A gas-filled rubber bar curls a finger because one side of it can't lengthen. This part is what stops that side. Measure from the inlet end, on the centre line.

- It lies in the underside of a silicone floor, 22 mm wide, that is cast over it. The silicone must not peel off.
- The chamber body above is 114 mm long.
- Eleven cloth hoops are sewn on top, joined by a spine 4 mm wide on the centre line. Each hoop closes round the silicone floor and the chamber above it. The gaps between hoops are 3 mm wide, centred every 9 mm from 18.5 to 99.5 mm.
- Tension is 36 N at 1.4 bar and 54 N in the proof test at 2.1 bar.
- It must bend freely through 150 degrees, again and again.
- Fifty are needed a year.

The part must be stiff in tension and limp in bending, which calls for cloth. I cut it from woven polyester, 0.5 mm thick, with the warp along its length, because the straight warp threads stretch least.

It is 114 mm long, like the chamber body, and 18 mm wide, which leaves 2 mm of silicone along each edge. Silicone holds poorly on smooth polyester, so two rows of ten 2 mm holes let it key into the cloth. The holes are straight and end flush with the underside, so the silicone in them stops the floor from sliding along the cloth, but could be pulled straight out. Against peeling it is the hoops that hold: sewn to the cloth and closed round the floor, they strap it down over 9 - 3 = 6 mm in every 9. The holes sit in the gaps between the hoops, with 0.5 mm to spare on each side. The rows are 14 mm apart, well clear of the spine.

Across a pair of holes 14 mm of cloth is left. In the proof test it carries 54/14 = 3.9 N/mm.

The model, in CadQuery:

```python
"""Strain limiter."""

import cadquery as cq

BAR_L = 116
CHAMBERS, CHAMBER_PITCH, CHAMBER_FIRST = 11, 9, 14
SLOTS = [CHAMBER_FIRST + (k + 0.5) * CHAMBER_PITCH for k in range(CHAMBERS - 1)]
PLUG_HEAD = 2
BODY_L = BAR_L - PLUG_HEAD
LIMITER_W, LIMITER_T = 18, 0.5
KEY_D, KEY_ROWS = 2, 14  # two rows of holes in the strain limiter, between the hoops, by which the silicone keys into it


def limiter_keys():
    return [(z, side * KEY_ROWS / 2) for side in (-1, 1) for z in SLOTS]


limiter = (
    cq.Workplane("ZX")
    .moveTo(BODY_L / 2, 0)
    .rect(BODY_L, LIMITER_W)
    .pushPoints(limiter_keys())
    .circle(KEY_D / 2)
    .extrude(LIMITER_T)
)

result = limiter
```
